Design the cross foot of a rolling bedside table. Each table has two alike, so 2,000 a year.

Measure from the middle of its length.

- Two castors, with swivel axes 215 mm either side of the middle. Each has an M8 stem, 15 mm long, pointing up, and trails by 22 mm.
- A 38.1 mm square steel tube is butt-welded to the middle of one side, level with the foot top and bottom.
- On one of the two feet, half of a 76.2 x 38.1 mm steel column is welded on top at the middle.
- The ends are closed by welded plates 1.5 mm thick. Overall length with plates is at most 500 mm.

The castors' seats are 61 mm above the floor, and everything must pass under 120 mm. On an uneven floor one castor may carry 250 N. The foot gets wet when floors are mopped.

A square tube of 38.1 mm meets its neighbour flush and stays well under the height limit. It is S235 with a 1.9 mm wall, sawn to 477 mm, which makes 480 with the plates.

With the castor trailing outward, the bending at the middle is 250 N x 237 mm = 59 Nm. Over a section modulus of 3,071 mm³ that is 19 MPa, so stiffness and welding set the wall, not strength.

An M8 thread has a 1.25 mm pitch, so a tapped wall would hold a turn and a half. I drill an 11 mm hole in the underside at each castor for a knurled rivet nut, which is pulled tight from outside. The upper wall stays whole. Once the end plates are on, these holes are the only vents for the welding gas. The foot is powder-coated after welding, with the nut holes masked.

The part in CadQuery (millimetres):

```python
"""Foot."""

import cadquery as cq

TUBE, TUBE_R = 38.1, 2.5  # 1 1/2 inch square
TUBE_WALL = 1.9  # 14 gauge
BASE_W = 480
CAP_T = 1.5
CASTOR_INSET = 25  # swivel axis from the end of the foot
NUT_HOLE_D = 11
FOOT_L = BASE_W - 2 * CAP_T
CASTOR_Y = BASE_W / 2 - CASTOR_INSET


def tube(length, width=TUBE, depth=TUBE, wall=TUBE_WALL, radius=TUBE_R):
    outer = cq.Workplane("XY").box(width, length, depth).edges("|Y").fillet(radius)
    bore = (
        cq.Workplane("XY")
        .box(width - 2 * wall, length, depth - 2 * wall)
        .edges("|Y")
        .fillet(radius - wall)
    )
    return outer.cut(bore)


nut_holes = (  # rivet nuts, in the underside
    cq.Workplane("XY")
    .pushPoints([(0, -CASTOR_Y), (0, CASTOR_Y)])
    .circle(NUT_HOLE_D / 2)
    .extrude(-TUBE)
)
foot = tube(FOOT_L).cut(nut_holes)

result = foot
```
